Requirements for the hand lever that locks a telescoping tripod leg:

- It turns on a steel pin, 7 mm across and 22 mm long. An M4 bolt screws into the pin's middle at right angles and pulls on a split collar's far lug.
- The lever bears on the near lug's flat face, 5.7 mm from the collar's mid-plane. The bolt's axis is 25 mm from the collar's axis.
- A quarter turn must draw the lugs together by about 1 mm. Shut, it must stay shut without a catch.
- Shut, it lies close round the collar. Two collars use it, 38.4 and 33.4 mm across.
- A nut on the collar begins 22 mm above the bolt's axis; keep below it.
- Cold fingers, dew, -10 to 35 °C.
- Six per tripod, 18,000 a year.

A cam gives the short, strong stroke. Its 7 mm radius is set 1.2 mm off the pin's axis, and shut it stands 10 degrees past its highest point. From open to shut the face moves 7 + 1.18 less 7 + 0.21, or 0.97 mm. To open, the lever must first squeeze the lugs a little more, so it holds itself shut.

The arm reaches about 52 mm from the pin, some 43 times the cam's offset, and passes over the larger collar in one flat curve. It is 3.8 mm thick and 24 mm tall, which gives fingers a broad edge and covers the pin. An arm that hugs the collar to its end is 13 mm shorter, but cold fingers cannot get behind it: its tip stands 21.8 less 1.9 less 19.2, or only 0.7 mm, off the wall. So this curve comes that near only at its middle and then leaves the collar. Its tip stands 27.8 less 1.9 less 19.2, or 6.7 mm, off the wall, which lets a fingertip hook it. Even there the arm sticks out less than the cam does.

A slot clears the bolt through the quarter turn. The bolt meets one end of it when shut and the other when open, so no separate stops are needed.

At 18,000 a year it is injection-moulded in glass-filled nylon, with draft from mid-height and one slide for the slot.

The part in FreeCAD (millimetres):

```python
"""Cam lever, drawn shut.

The origin is where the pin's and the bolt's axes cross, and z runs along the pin.
The collar's axis lies at x = -25, y = -13.9.
"""

import FreeCAD as App
import Part
from FreeCAD import Vector
from math import atan2, cos, degrees, radians, sin, tan

UPPER_D = 34
COLLAR_WALL = 2.2
LUG_X = 25
LUG_Y = 5.7
CAM_R = 7
CAM_THROW = 1.2
PAST_CENTRE = 10
LEVER_H = 24
BARREL_D = 7
LEVER_Y = LUG_Y + CAM_R + CAM_THROW * cos(radians(PAST_CENTRE))


def turned(*corners, origin=Vector(0, 0, 0), start=0, sweep=360):
    """Revolves a (radius, z) outline about the z direction through origin."""
    points = [Vector(r, 0, z) for r, z in corners]
    outline = Part.Face(Part.makePolygon(points + points[:1]))
    solid = outline.revolve(Vector(0, 0, 0), Vector(0, 0, 1), sweep)
    solid.Placement = App.Placement(origin, App.Rotation(Vector(0, 0, 1), start))
    return solid


def slot_outline(length, width, y):
    """A rectangle across the bolt's axis, centred on x = 4."""
    x, z = length / 2, width / 2
    return Part.makePolygon([
        Vector(4 - x, y, -z),
        Vector(4 + x, y, -z),
        Vector(4 + x, y, z),
        Vector(4 - x, y, z),
        Vector(4 - x, y, -z),
    ])


def bolt_slot():
    """The draw bolt meets one end of this slot with the lever shut, and the other with it open."""
    length, width, depth = 12, 4.4, 12
    spread = 2 * depth * tan(radians(0.6))
    return Part.makeLoft(
        [
            slot_outline(length, width, 2.02),
            slot_outline(length + spread, width + spread, 2.02 - depth),
        ],
        True,
        True,
    )


wrap_r = UPPER_D / 2 + COLLAR_WALL + 2.6
wrap = [  # over the larger collar, then off it to leave room for a fingertip
    Vector(-LUG_X + r * cos(radians(a)), -LEVER_Y + r * sin(radians(a)), 0)
    for r, a in ((wrap_r, 95), (wrap_r + 6, 154))
]

root = Vector(-3, 1.5, 0)
circle = Part.Arc(root, *wrap).toShape().Curve
centre, arc_r = circle.Center, circle.Radius
start, end = [degrees(atan2(p.y - centre.y, p.x - centre.x)) for p in (root, wrap[-1])]

half_t = 3.8 / 2
half_t_end = half_t - LEVER_H / 2 * tan(radians(0.6))  # drafted both ways from z = 0

arm = turned(
    (arc_r - half_t_end, -LEVER_H / 2),
    (arc_r + half_t_end, -LEVER_H / 2),
    (arc_r + half_t, 0),
    (arc_r + half_t_end, LEVER_H / 2),
    (arc_r - half_t_end, LEVER_H / 2),
    (arc_r - half_t, 0),
    origin=centre,
    start=start,
    sweep=end - start,
)

# The lever's round tip; its other end is buried in the cam
tip = turned(
    (0, -LEVER_H / 2),
    (half_t_end, -LEVER_H / 2),
    (half_t, 0),
    (half_t_end, LEVER_H / 2),
    (0, LEVER_H / 2),
    origin=wrap[-1],
    start=end,
    sweep=180,
)

cam = turned(
    (0, -LEVER_H / 2),
    (CAM_R - 0.13, -LEVER_H / 2),
    (CAM_R, 0),
    (CAM_R - 0.13, LEVER_H / 2),
    (0, LEVER_H / 2),
    origin=Vector(CAM_THROW * sin(radians(PAST_CENTRE)), -CAM_THROW * cos(radians(PAST_CENTRE)), 0),
)

barrel_bore = turned(
    (0, -LEVER_H / 2),
    (BARREL_D / 2 + 0.25, -LEVER_H / 2),
    (BARREL_D / 2 + 0.1, 0),
    (BARREL_D / 2 + 0.25, LEVER_H / 2),
    (0, LEVER_H / 2),
)

lever = arm.multiFuse([tip, cam]).removeSplitter()
result = lever.cut(barrel_bore).cut(bolt_slot())
Part.show(result)
```
